- One spring for two jobs in a stapler's lid: it lifts the blade after each staple, and holds the lid open for loading.
- Datum: hinge axis, y forward, z up, in the lid's frame.
- Lid: channel 13.6 mm wide inside, web underside at z 6.6; 2 mm rivets on the centre line at y 2 and 8. The 2.5 mm hinge pin crosses at the datum.
- Return: press on two tongues, 2 to 3.4 mm off centre, at y 52.5, z −4.5, with 6 N at rest. The stroke swings them 6.5° up about the hinge; the force should stay near 10 N.
- A coil spring, 4.5 mm outside, runs through the middle from y 21 forward.
- Hold-open: with the lid leaning 9° past vertical, catch under steps on two fixed ears, 4.6 to 5.4 mm off centre. Each step is 4.1 mm behind the hinge and 1.15 mm below it.
- 20,000 strokes, indoors; 20,000 pieces a year.

The force may rise only from 6 to about 10 N over some 6 mm, so the spring has to be long and well preloaded. A leaf riveted under the web can use the lid's whole length. It is 0.5 mm spring-temper 301 stainless, stamped and formed hard, with 3 mm bend radii, six thicknesses, so that it does not crack.

Its bends are made 14° further than they sit, about 8 mm at the tips, and the stroke adds 6 mm: 6 × 14 / 8 = 10.5 N. At the root, 12.4 mm wide, that gives about 850 MPa, high enough that the life needs testing.

Forward of y 21 the leaf forks. The prongs end 4.9 mm apart, clear of the coil spring, and narrow toward the tips, where the bending moment falls.

Two fingers, 1.6 mm wide, are slit free beside the rivets up to y 10. They curl down behind the hinge and drop under the steps when the lid is open.

CAD program (CadQuery, mm):

```python
"""Cover leaf, drawn as it sits at rest. It is made with 4 degrees more bend at y 11.5 and 10 more at y 24."""

import math
import cadquery as cq


def turned(y, z, angle):
    """A point swung up about the pin."""
    a = math.radians(angle)
    return y * math.cos(a) - z * math.sin(a), y * math.sin(a) + z * math.cos(a)


SHEET = 0.8  # the lid's web, and the tongues
LEAF_T = 0.5
LEAF_R = 3
ARM_TILT = 12.5
MAG_TILT = 1.5
LIFT = ARM_TILT - MAG_TILT
CAP_TOP = 11.7
RIVET_HOLE = 2.1
LEAF_RIVETS = [(0, 2), (0, 8)]
ARM_TOP = 7.4
WEB = ARM_TOP - SHEET
SEAT = 4.8
ROOT_X = 6.2
LEAF_REAR, LEAF_ROOT, CREST, TOE_Y = -1.5, 11.5, (24, 4.4), 52.4
NECK_X, FINGER_X, SLIT_END, FORK_X, TOE_X = 3.9, 4.6, 10, 2.45, 3.6
LEAF_Z, TOE_Z = WEB - LEAF_T / 2, SEAT + SHEET + LEAF_T / 2 - 0.03
LEAF_PATH = [(LEAF_REAR, LEAF_Z), (LEAF_ROOT, LEAF_Z), CREST, turned(TOE_Y, TOE_Z, -LIFT), turned(TOE_Y + 1.1, TOE_Z + 0.25, -LIFT)]
LEAF_NECK = [(NECK_X, LEAF_REAR, 1), (NECK_X, SLIT_END, 0.3)]
FINGER_PATH = [(SLIT_END, LEAF_Z), (9, LEAF_Z), (0.1, 5.7), (-1.17, 3.5)]
LEAF_END = LEAF_PATH[-1][0]
LEAF_FORK = [(ROOT_X, 28, 0), (TOE_X, 49, 0), (TOE_X, LEAF_END, 0.3), (FORK_X, LEAF_END, 0.3), (FORK_X, 30, 0), (1.2, 21, 1.1)]


def outline(plane, corners):
    """A polygon with rounded corners."""
    shape = plane
    for i, (u, v, radius) in enumerate(corners):
        corner = start = cq.Vector(u, v)
        if radius:
            back = (cq.Vector(*corners[i - 1][:2]) - corner).normalized()
            ahead = (cq.Vector(*corners[(i + 1) % len(corners)][:2]) - corner).normalized()
            half_angle = back.getAngle(ahead) / 2
            reach = radius / math.tan(half_angle)
            start, end = corner + back * reach, corner + ahead * reach
            middle = corner + (back + ahead).normalized() * (radius / math.sin(half_angle) - radius)
        shape = shape.lineTo(start.x, start.y) if i else shape.moveTo(start.x, start.y)
        if radius:
            shape = shape.threePointArc((middle.x, middle.y), (end.x, end.y))
    return shape.close()


def both_sides(half):
    """The corners of a symmetric outline, from those right of its middle."""
    return half + [(-u, v, r) for u, v, r in reversed(half)]


def bent(path, thickness, radius):
    """The corners of the section of a strip that is bent along a centre line."""
    points = [cq.Vector(*p) for p in path]
    runs = [(b - a).normalized() for a, b in zip(points, points[1:])]
    left, right = [], []
    for p, before, after in zip(points, runs[:1] + runs, runs + runs[-1:]):
        normal = cq.Vector(-before.y - after.y, before.x + after.x)
        side = normal * (thickness / 2 / (1 + before.dot(after)))
        turn = before.cross(after).z
        if turn > 0:
            radii = radius, radius + thickness
        elif turn < 0:
            radii = radius + thickness, radius
        else:
            radii = 0, 0
        left.append((p.x + side.x, p.y + side.y, radii[0]))
        right.append((p.x - side.x, p.y - side.y, radii[1]))
    return left + right[::-1]


strip = outline(cq.Workplane("YZ"), bent(LEAF_PATH, LEAF_T, LEAF_R)).extrude(ROOT_X, both=True)
blank = outline(
    cq.Workplane("XY"), both_sides(LEAF_NECK + [(ROOT_X, SLIT_END, 0)] + LEAF_FORK)
).extrude(CAP_TOP, both=True)
finger = outline(
    cq.Workplane("YZ", origin=(FINGER_X, 0, 0)), bent(FINGER_PATH, LEAF_T, LEAF_R)
).extrude(ROOT_X - FINGER_X)

leaf = (
    strip.intersect(blank)
    .union(finger)
    .union(finger.mirror("YZ"))
    .copyWorkplane(cq.Workplane("XY", origin=(0, 0, WEB)))
    .pushPoints(LEAF_RIVETS)
    .hole(RIVET_HOLE, LEAF_T)
)

result = leaf
```
